A scored tile is snapped by bending it over a raised line along the middle of a tile cutter's bed. This part is that line.

- It stands on a bed of 1.2 mm sheet steel, 1,180 mm long. The sheet may be pierced along its centreline, in openings up to 4 mm wide.
- A stiffening web touches the sheet's underside along the same line, so nothing may project below the sheet.
- Foam pads 5 mm thick lie on both sides, their edges 2 mm from the centreline. The tile must rest on pads and ridge together.
- At the front a fence bridges it with a tunnel 5.5 mm high, 5 mm wide at the bottom and 4 mm at the top.
- The score may run 0.3 mm off centre to either side.
- Load: 5.9 kN through the tile, near the front.
- 4,000 needed yearly.

The crest must lie level with the 5 mm pads, so the ridge is 5 mm high. A width of 3 mm leaves 0.5 mm to each pad and to the narrow top of the tunnel. A score 0.3 mm off centre still has 1.2 mm of crest beside it. If the whole 5.9 kN came down on only 20 mm of length, the pressure would be 98 MPa, which S355 bears without denting.

I laser-cut it on its side from 3 mm plate, so the plate's thickness becomes the width and the crest is flat. Seven tabs, 16 mm long and 190 mm apart, drop into slots in the bed and are welded from below. They are 1.2 mm deep, flush with the sheet's underside, and leave the web its seat once the weld beads are ground flush too. The ridge stops 4 mm short of each end of the bed, with its top corners rounded to 3 mm.

The part in CadQuery (millimetres):

```python
"""Ridge. Lies flat, along x from the base's front end."""

import cadquery as cq

SPAN = 1180
SHEET = 1.2
RIDGE_W, RIDGE_H, RIDGE_R, RIDGE_INSET = 3, 5, 3, 4  # cut from plate, so its crest is flat
TABS = range(20, SPAN, 190)
TAB_L = 16

tabs = (
    cq.Workplane("XY")
    .pushPoints([(x, -SHEET / 2) for x in TABS])
    .rect(TAB_L, SHEET)
    .extrude(RIDGE_W)
)

ridge = (
    cq.Workplane("XY", origin=(RIDGE_INSET, 0, 0))
    .box(SPAN - 2 * RIDGE_INSET, RIDGE_H, RIDGE_W, centered=False)
    .edges("|Z and >Y")
    .fillet(RIDGE_R)
    .union(tabs)
)

result = ridge
```
